The tub is the lower half of a robotic lawn mower's sealed body and carries all its units. Measured from the ground under the middle of the rear axle (x right, y forward, z up), it takes two gearmotors with 54.4 mm spigots at z 100, seated at x ±138; two caster sleeves of 12 mm at x ±88, y 316, in towers shut by rubber caps; a cutter guide on four screws at 61 mm radius about y 185, z 119.6, which clamps a bellows' lip on a collar at z 118; a battery of 145 × 26 × 77 mm from below at y 43, shut in by a gasketed cover of its own on four screws at x ±38, y 20.5 and 65.5; and rubber posts with 19.6 mm feet at (±120, −74, 147) and (±146, 210, 127.5), which carry a floating shell with its hem at z 45. It also takes the main board on four screws at z 149, two sensor boards in the nose at (±53.5, 316, 126), two charging strips under the floor at x ±24 and a 12 mm vent at x 0, y 290. A cover closes it along a joint at z 144.6 over the axle, falling 4° forward. The cutter's shield rises to z 86. A kerb can push a caster with 310 N at z 32. The 10.2 kg mower meets rain, hose and sun; 30,000 are needed a year.

So many seats in one watertight piece call for injection moulding. PP-GF30 is stiff, takes up almost no water and accepts thread-forming screws. Outer walls and floor are 4 mm, the battery pocket's walls 2.6 and its roof 2.8.

The floor lies at z 60 round the battery and steps up to 92 farther forward, 6 mm above the raised shield. The battery's pocket has a roof, pierced only for the battery's socket. That socket snaps in without a seal, so the gasket under the battery's cover has to keep water out of the pocket and of the dry space above it.

Each gearmotor's bore is 54.6 mm, with a step for an O-ring and a 20° cone that leads the ring in. Slides form both seats.

The kerb load gives 310 × 60 = 18.6 N m at a caster's tower. A tube of 20 mm outside and 12 inside sees 27 MPa from that at its root. Four ribs a tower, up to z 110, spread it into walls and floor.

Fourteen screw bosses stand outside the rim, each tied to the wall by a gusset, so no cover screw pierces the dry space.

CAD program (CadQuery, mm):

```python
"""Tub."""

import math
import cadquery as cq

SIDES = (-1, 1)  # left, right
DRAFT, PIN_DRAFT = 1, 0.55  # degrees, on bosses and blocks, and on core pins
PILOT = {2.9: 2.3, 3.5: 2.8, 3.9: 3.1}  # cored holes for thread-forming screws
AXLE_Z = 100
TUB_WALL, SOLE_Z, KNUCKLE_Z, FLOOR_Z, RIB_Z = 4, 60, 109, 92, 47
FALL = 4  # the joint of tub and housing falls toward the nose
LEDGE_Z = 140.5
RIM_Z = 144.6
RIM = [(0, -121, 300), (82, -106, 40), (103, -91, 16), (104.5, -55, 8), (127, -40, 16), (127, 310, 70), (92, 364, 50), (0, 374, 300)]
SOLE = [(0, -93, 200), (62, -78, 50), (89, -58, 30), (101, -45, 30), (124, -27, 12), (124, 309, 67), (90, 361, 47), (0, 371, 297)]
BELLY = [(70, 50), (84, FLOOR_Z), (400, FLOOR_Z), (400, 50)]  # the floor steps up over disc and casters
SCOOP_TOP, SCOOP_FOOT, SCOOP_HALF = (-114, 117), (-22, SOLE_Z), 44
SCOOP_RIBS, SKID_RIBS = (-26, 0, 26), (62, 76.5, 91)
SCOOP_RIB = [(-96, 109), (-102.3, 112), (-102, 104), (-32, 50), (-23, RIB_Z), (4, RIB_Z), (14, 61), (-21, 61)]
SKID_RIB = [(-34, 61), (-23, RIB_Z), (4, RIB_Z), (14, 61)]
LUG_PLACES = [(70.5, -114.7, 100), (130.5, -42.7, 150), (133.5, 50, 180), (133.5, 150, 180), (133.5, 265, 180), (115.6, 339.5, 213), (48.7, 375.2, 264)]  # x, y, the way to the wall
LUG_Z = 150
FAIRING = [(38, -107, 1), (74, -123, 6), (81, -99, 1)]  # round a rear screw
SEAM_X, SEAM_STEP = 48.5, 0.3  # the rear wall's middle stands proud between two seams
POSTS = [(120, -74, 147), (146, 210, 127.5)]  # feet of the shell's posts
SEAT_X, SEAT_R, SEAT_BORE, SEAT_SCREW = 138, 30.5, 27.3, (28.5, 18.5)  # gearmotor seat
SEAT_RING_R, SEAT_LEAD_IN, SEAT_LEAD_ANGLE = 28.8, 1.2, 20  # the O-ring's step in it, and the cone that leads the ring in
POCKET_Y, POCKET_HALF, POCKET_Z = 43, (72.7, 13.3), 138.6  # battery pocket
COVER_SCREWS = [(s * 38, POCKET_Y + t * 22.5) for s in SIDES for t in SIDES]
MAIN_Z, MAIN_SCREWS = 149, [(-36, -100), (36, -100), (-52, 33), (52, 33)]
SOCKET_AT, SOCKET_HALF, ROOF_T = (0, 48), (9, 4.5), 2.8  # the battery's socket in the pocket's roof
NOSE_BOARD = (53.5, 316, 126)
SENSOR_SCREW = 13
STRIP_X, STRIP_SCREWS, SLEEVE_D, SLEEVE_RING = 24, (345, 357), 5, (8.8, 1.15)  # a brass sleeve through the floor, in an O-ring's seat
VENT_AT, VENT_D = (0, 290), 12
GUARD_X, GUARD_Z = 116, 30
HORN_X, HORN_ROOT_Y, HORN_TIP = 6, 373, (402, 72)  # two ribs stop the shell's nose low down
CROSS_RIB_Y = (100, 270)  # on the floor
SADDLE_X, SADDLE_Y = 96, (240, 125)  # cable saddles
SADDLES = [(s * SADDLE_X, y) for s in SIDES for y in SADDLE_Y]
CUTTER_Y = 185
COLLAR_R, COLLAR_Z, GUIDE_Z, GUIDE_SCREW_R = 52, 118, 119.6, 61
CASTER_X = 88
CASTER_Y = 316
TOWER_Z = 120.5
BUSH_R = 6
TOWER_RIB_Z, TOWER_RIB_T, TOWER_RIB_L = 110, 2.4, 45  # the towers' ribs end under the rubber caps, and run into the walls


def tan(degrees):
    return math.tan(math.radians(degrees))


def polar(r, degrees):
    return r * math.cos(math.radians(degrees)), r * math.sin(math.radians(degrees))


def pos(x=0, y=0, z=0, turn=0):
    """A place, turned about z."""
    return cq.Location((x, y, z), (0, 0, 1), turn)


def fallen(z, y, fall=FALL):
    """The height at y of a plane that stands at z over the axle."""
    return z - y * tan(fall)


def both(half):
    """A right half and its mirror image, anticlockwise."""
    return [*half, *((-p[0], *p[1:]) for p in reversed(half) if p[0])]


def rounded(corners, inset=0):
    """A closed outline through corners (x, y, radius), anticlockwise, moved inward by inset."""
    arcs = []
    for before, (x, y, r), after in zip([corners[-1], *corners], corners, [*corners[1:], corners[0]]):
        at = cq.Vector(x, y)
        u, v = (at - cq.Vector(*before[:2])).normalized(), (cq.Vector(*after[:2]) - at).normalized()
        turn = math.atan2(u.cross(v).z, u.dot(v))
        way, left = math.copysign(1, turn), cq.Vector(-u.y - v.y, u.x + v.x).normalized()
        at, r = at + left * (inset / math.cos(turn / 2)), max(r - way * inset, 0.4)
        reach = r * math.tan(abs(turn) / 2)
        arcs.append((at - u * reach, at + left * (way * r * (1 / math.cos(turn / 2) - 1)), at + v * reach))
    return cq.Wire.assembleEdges([e for a, b in zip(arcs, [*arcs[1:], arcs[0]]) for e in (cq.Edge.makeThreePointArc(*a), cq.Edge.makeLine(a[2], b[0]))])


def ring(half, z, inset=0, fall=0):
    """A symmetric plan as a wire at height z, falling toward the nose."""
    return loop(both(half), z, inset, fall)


def loop(corners, z, inset=0, fall=0):
    outline = rounded([(x, y / math.cos(math.radians(fall)), r) for x, y, r in corners], inset)
    return outline.moved(cq.Location((0, 0, z), (1, 0, 0), -fall))


def polygon(points):
    return cq.Wire.makePolygon(points, close=True)


def tiers(*wires):
    return cq.Solid.makeLoft(list(wires), True)


def oblong(x, y, r):
    return [(x, -y, r), (x, y, r)]


def block(half, root, tip, inset=0, draft=DRAFT):
    """A plan that has its size at the height tip and grows by its draft toward root."""
    return tiers(ring(half, root, inset - abs(tip - root) * tan(draft)), ring(half, tip, inset))


def turned(*points):
    """A solid of revolution about z, from points (radius, z)."""
    return cq.Workplane("XZ").polyline(points).close().revolve(360, (0, 0, 0), (0, 1, 0)).val()


def boss(r, root, tip, draft=DRAFT):
    """A drafted peg of radius r at its tip."""
    return turned((0, root), (r + abs(tip - root) * tan(draft), root), (r, tip), (0, tip))


def bore(d, z0, z1):
    return boss(d / 2, z0, z1, 0)


def cored(d, mouth, end):
    """A moulded hole, of diameter d in its middle: its pin has half a degree of draft."""
    return boss(d / 2 - abs(end - mouth) / 2 * tan(PIN_DRAFT), mouth, end, PIN_DRAFT)


def rib(x0, x1, t, root, tip, draft=0.6):
    """A drafted wall along x, t thick at its tip."""
    grow = abs(tip - root) * tan(draft)
    return tiers(*(polygon([(x0 - g, -t / 2 - g, z), (x1 + g, -t / 2 - g, z), (x1 + g, t / 2 + g, z), (x0 - g, t / 2 + g, z)]) for z, g in ((root, grow), (tip, 0))))


def across(points, x0, x1):
    """A side view (y, z), drawn across the mower from x0 to x1."""
    return cq.Workplane("YZ", origin=(x0, 0, 0)).polyline(points).close().extrude(x1 - x0).val()


def along(points, y0, y1):
    """A rear view (x, z), drawn along the mower from y0 to y1."""
    return cq.Workplane("XZ", origin=(0, y0, 0)).polyline(points).close().extrude(y0 - y1).val()


def pair(*shapes):
    return [s for shape in shapes for s in (shape, shape.mirror("YZ"))]


def sideways(side, z=0):
    """A place whose z points out to that side."""
    return pos(z=z, turn=90 - 90 * side) * cq.Location((0, 0, 0), (0, 1, 0), 90)


LUGS_ALL = [(s * x, y, 90 + s * (way - 90)) for x, y, way in LUG_PLACES for s in SIDES]
POSTS_ALL = [(s * x, y, z) for x, y, z in POSTS for s in SIDES]
GUIDE_SCREWS = [polar(GUIDE_SCREW_R, 45 + 90 * k) for k in range(4)]
SEAT_SCREWS = [(s * SEAT_SCREW[1], t * SEAT_SCREW[0]) for s in SIDES for t in SIDES]
CUTTER = pos(0, CUTTER_Y)


def scoop(wall):
    """The recess in the tub's rear."""
    (y0, z0), (y1, z1) = SCOOP_TOP, SCOOP_FOOT
    run = cq.Vector(0, y1 - y0, z1 - z0).normalized()
    section = rounded([(SCOOP_HALF + 22, -60, 1), (SCOOP_HALF, 0, 12), (-SCOOP_HALF, 0, 12), (-SCOOP_HALF - 22, -60, 1)], -wall)
    plane = cq.Plane(cq.Vector(0, y0, z0) - run * 40, cq.Vector(1, 0, 0), -run)
    return cq.Solid.extrudeLinear(cq.Face.makeFromWires(section.moved(cq.Location(plane))), run * 190)


def belly(wall):
    section = rounded([(y, z, 6) for y, z in reversed(BELLY)], -wall)
    plane = cq.Plane(cq.Vector(-150, 0, 0), cq.Vector(0, 1, 0), cq.Vector(1, 0, 0))
    return cq.Solid.extrudeLinear(cq.Face.makeFromWires(section.moved(cq.Location(plane))), cq.Vector(300, 0, 0))


def bracket(plan, low, high, ribs=()):
    """A hollow bracket on the right wall; its lower edge rises from the point low to the point high."""
    run = cq.Vector(*high) - cq.Vector(*low)
    shape = tiers(loop(plan, LEDGE_Z - 40, 0.9, FALL), loop(plan, LEDGE_Z, 0, FALL))
    hollow = tiers(loop(plan, LEDGE_Z - 41, 2.4, FALL), loop(plan, LEDGE_Z - 3, 2.9, FALL))
    for place, length in ribs:
        hollow = hollow.cut(rib(0, length, 1.5, 150, 100, 0.5).moved(place))
    plane = cq.Plane(cq.Vector(*low), run, run.cross(cq.Vector(-run.y, run.x, 0)))
    below = cq.Workplane(plane).rect(200, 200).extrude(-100).val()
    return shape.cut(hollow).cut(below).clean()


def seat_bore():
    """The gearmotor's bore with the O-ring's step and lead-in, along z."""
    mouth = SEAT_RING_R + (SEAT_LEAD_IN + 1) * tan(SEAT_LEAD_ANGLE)
    return turned((0, 108), (SEAT_BORE - 0.3, 108), (SEAT_BORE, SEAT_X - 3), (SEAT_RING_R - 0.03, SEAT_X - 3), (SEAT_RING_R, SEAT_X - SEAT_LEAD_IN), (mouth, SEAT_X + 1), (0, SEAT_X + 1))


def fin(profile, x, root, tip):
    top = max(z for _, z in profile) + 1
    section = [(x - tip / 2, RIB_Z), (x + tip / 2, RIB_Z), (x + root / 2, top), (x - root / 2, top)]
    return across(profile, x - 3, x + 3).intersect(along(section, -130, 30))


def gusset(ledge, depth):
    """Ties a screw boss at the origin to the wall, which lies along +x."""
    section = lambda z, x, t: polygon([(x, -t / 2, z), (9.5, -t / 2, z), (9.5, t / 2, z), (x, t / 2, z)])
    return tiers(section(ledge + 0.7, 0, 3.1), section(ledge - 8.5, 0.2, 2.9), section(ledge - depth, 7.5, 2.7))


def guard():
    """The right side wall: it reaches 15 under the shell's hem, and keeps a hand or foot from the disc.."""
    section = lambda z, y0, y1, t: polygon([(GUARD_X - t, y0, z), (GUARD_X + t, y0, z), (GUARD_X + t, y1, z), (GUARD_X - t, y1, z)])
    return tiers(*(section(z, y0, y1, 1.3 + (z - GUARD_Z) * tan(0.6)) for z, y0, y1 in ((GUARD_Z, 130, 232), (GUARD_Z + 13, 76, 245), (FLOOR_Z + 1, 70, 262))))


def horn():
    """The right rib under the nose, which the shell meets in a bump.."""
    y, z = HORN_TIP
    side = [(y - 0.3, z - 10), (y, z), *((u, fallen(LEDGE_Z, u)) for u in (HORN_ROOT_Y, 335)), (335, FLOOR_Z + 1), (y - 10, z - 12)]
    return tiers(*(polygon([(HORN_X + s * (1.6 + (h - z) * tan(0.6)), u, h) for u, h in side]) for s in SIDES))


def tower():
    """The right caster's tower: thick-walled under its cap, and ribbed to both walls, the cross rib and the nose board's boss.."""
    inward, back = NOSE_BOARD[0] + SENSOR_SCREW - CASTER_X, CROSS_RIB_Y[1] - CASTER_Y
    shape = boss(BUSH_R + 2.6, FLOOR_Z, TOWER_Z).fuse(
        boss(BUSH_R + TUB_WALL, FLOOR_Z, TOWER_RIB_Z),
        *(rib(start, TOWER_RIB_L, TOWER_RIB_T, FLOOR_Z, TOWER_RIB_Z).moved(pos(turn=way)) for way, start in ((0, inward), (90, back))))
    return shape.clean().moved(pos(CASTER_X, CASTER_Y))


def rear_panel():
    """The rear wall between its two seams."""
    wall = tiers(ring(RIM, KNUCKLE_Z, 1.2 - SEAM_STEP), ring(RIM, LEDGE_Z, -SEAM_STEP, FALL))
    return wall.intersect(along([(0.6 - SEAM_X, 100), (SEAM_X - 0.6, 100), (SEAM_X + 0.6, 160), (-SEAM_X - 0.6, 160)], -130, -100))


def pack_plan(x, y):
    """The front corners of pack and pocket are round, so the pack goes in one way only."""
    return [(x, -y, 3), (x, y, 11)]


w, floor = TUB_WALL, FLOOR_Z + TUB_WALL
pocket, roof = pos(0, POCKET_Y), POCKET_Z + ROOF_T
casters = [pos(s * CASTER_X, CASTER_Y) for s in SIDES]
nose_screws = [(s * NOSE_BOARD[0] + t * SENSOR_SCREW, NOSE_BOARD[1]) for s in SIDES for t in SIDES]
rear_y, front_y = (y for _, y, _ in POSTS)

room = tiers(ring(SOLE, SOLE_Z + w, w + 1.5), ring(SOLE, SOLE_Z + w + 1.5, w - 0.1), ring(RIM, KNUCKLE_Z + 0.8, w + 1.2), ring(RIM, LEDGE_Z + 0.5, w, FALL), ring(RIM, RIM_Z + 2, w - 0.7, FALL))
room = room.cut(scoop(w), belly(w)).clean()
room = room.cut(
    block(pack_plan(*POCKET_HALF), SOLE_Z, roof, -2.6, 0.6).moved(pocket),
    boss(COLLAR_R + 2.8, FLOOR_Z, COLLAR_Z).moved(CUTTER),
    *(boss(3.9, FLOOR_Z, GUIDE_Z).moved(CUTTER * pos(x, y)) for x, y in GUIDE_SCREWS),
    *(boss(4, SOLE_Z, SOLE_Z + 16).moved(pos(x, y)) for x, y in COVER_SCREWS),
    *(rib(-7.5, 7.5, 2.2, SOLE_Z, SOLE_Z + 10).moved(pos(x, y, turn=90)) for x, y in COVER_SCREWS),
    *(boss(3.5, 100, MAIN_Z, 0.6).moved(pos(x, y)) for x, y in MAIN_SCREWS if y < 0),
    *(rib(-16, 16, 2, FLOOR_Z, fallen(LEDGE_Z, y) - 4).moved(pos(s * 130, y)) for s in SIDES for y in (*CROSS_RIB_Y, 150, 220)),
    *(rib(-70, 39, 2.2, SOLE_Z, SOLE_Z + 14).moved(pos(x, -10, turn=90)) for x in (-100, -58, 0, 58, 100)),
    *(rib(-130, 130, 2.2, FLOOR_Z, floor + 8).moved(pos(0, y)) for y in CROSS_RIB_Y),
    *pair(tower()),
    *(rib(-2, 2, 2, FLOOR_Z, floor + 14).moved(pos(x + s * 6, y)) for x, y in SADDLES for s in SIDES),
    *(rib(COLLAR_R + 1, 135 if a % 180 == 0 else 85 / abs(math.sin(math.radians(a))), 2.2, FLOOR_Z, floor + 7).moved(CUTTER * pos(turn=a)) for a in range(0, 360, 60)),
).clean()

tub = tiers(ring(SOLE, SOLE_Z, 2.5), ring(SOLE, SOLE_Z + 2.5), ring(RIM, KNUCKLE_Z, 1.2), ring(RIM, LEDGE_Z, 0, FALL), ring(RIM, RIM_Z, 0.45, FALL))
tub = tub.fuse(rear_panel()).clean()
tub = tub.cut(scoop(0), belly(0)).clean()
tub = tub.fuse(*(fin(SCOOP_RIB, x, 4, 2.6) for x in SCOOP_RIBS), *(fin(SKID_RIB, s * x, 3.4, 2.2) for x in SKID_RIBS for s in SIDES)).clean()
tub = tub.fuse(*pair(
    bracket(FAIRING, (52, -111, 131.5), (54, -120, 135.5)),
    bracket([(93, -89, 1), (134, -88, 13), (131, -58, 11), (100, -52, 1)], (100, -85, 123), (130, -80, 135.5), [(pos(98, rear_y + s * 7.5), 32) for s in SIDES]),
    bracket([(122, front_y - 24, 1), (160, front_y - 11, 11), (160, front_y + 11, 11), (122, front_y + 24, 1)], (127, front_y, 100), (160, front_y, 117)),
)).clean()
for side in SIDES:  # gearmotor seats
    seat = [boss(SEAT_R, 108, SEAT_X), *(boss(4.3, 108, SEAT_X).moved(pos(u, v)) for u, v in SEAT_SCREWS),
            *(rib(SEAT_BORE, math.hypot(u, v), 6, 108, SEAT_X, DRAFT).moved(pos(turn=math.degrees(math.atan2(v, u)))) for u, v in SEAT_SCREWS)]
    tub = tub.fuse(*(shape.moved(sideways(side, AXLE_Z)) for shape in seat)).clean()
for x, y, way in LUGS_ALL:  # screw bosses, tied to the wall
    ledge = fallen(LEDGE_Z, y)
    lug = turned((0, ledge - 9), (3.9, ledge - 9), (4.2, ledge), (4, fallen(LUG_Z, y)), (0, fallen(LUG_Z, y)))
    tie = gusset(ledge, 12 if (abs(x), y) == LUG_PLACES[0][:2] else 19)  # the rear pair has its fairings too
    tub = tub.fuse(*(shape.moved(pos(x, y, turn=way)) for shape in (lug, tie))).clean()
tub = tub.fuse(*(boss(10, z - 2.5, z).moved(pos(x, y)) for x, y, z in POSTS_ALL)).clean()
tub = tub.fuse(*pair(guard(), horn())).clean()
tub = tub.cut(room).clean()
tub = tub.fuse(
    *(boss(3.5, roof - 1, MAIN_Z, 0.6).moved(pos(x, y)) for x, y in MAIN_SCREWS if y > 0),
    *(boss(3.3, floor - 1, NOSE_BOARD[2], 0.6).moved(pos(x, y)) for x, y in nose_screws),
).clean()
tub = tub.cut(
    block(pack_plan(*POCKET_HALF), SOLE_Z - 1, POCKET_Z, 0, 0.6).moved(pocket),
    boss(COLLAR_R - 0.3, FLOOR_Z - 1, COLLAR_Z + 1).moved(CUTTER),
    *(seat_bore().moved(sideways(s, AXLE_Z)) for s in SIDES),
    *(cored(PILOT[3.9], SEAT_X + 1, SEAT_X - 13).moved(sideways(s, AXLE_Z) * pos(u, v)) for s in SIDES for u, v in SEAT_SCREWS),
    *(cored(PILOT[3.9], 1, -16).moved(pos(x, y, fallen(LUG_Z, y))) for x, y, _ in LUGS_ALL),
    *(turned((0, -12), (6.1, -12), (6, -3), (2.2, -3), (2.2, 1), (0, 1)).moved(pos(x, y, z)) for x, y, z in POSTS_ALL),
    *(cored(PILOT[3.9], GUIDE_Z + 1, floor + 2).moved(CUTTER * pos(x, y)) for x, y in GUIDE_SCREWS),
    *(cored(PILOT[3.9], SOLE_Z - 1, SOLE_Z + 13.5).moved(pos(x, y)) for x, y in COVER_SCREWS),
    *(cored(PILOT[3.5], MAIN_Z + 1, POCKET_Z + 1.2 if y > 0 else 120).moved(pos(x, y)) for x, y in MAIN_SCREWS),
    *(cored(PILOT[3.5], NOSE_BOARD[2] + 1, floor + 5).moved(pos(x, y)) for x, y in nose_screws),
    *(boss(BUSH_R, FLOOR_Z - 1, TOWER_Z + 1, PIN_DRAFT).moved(place) for place in casters),
    *(hole.moved(pos(s * STRIP_X, y)) for s in SIDES for y in STRIP_SCREWS for hole in (bore(SLEEVE_D + 0.1, FLOOR_Z, floor + 1), bore(SLEEVE_RING[0], FLOOR_Z - 1, FLOOR_Z + SLEEVE_RING[1]))),
    block(oblong(*SOCKET_HALF, 1), POCKET_Z - 1, roof + 1, -0.05, 0).moved(pos(*SOCKET_AT)),
    bore(VENT_D, FLOOR_Z - 1, floor + 1).moved(pos(*VENT_AT)),
).clean()

result = cq.Workplane(obj=tub)
```
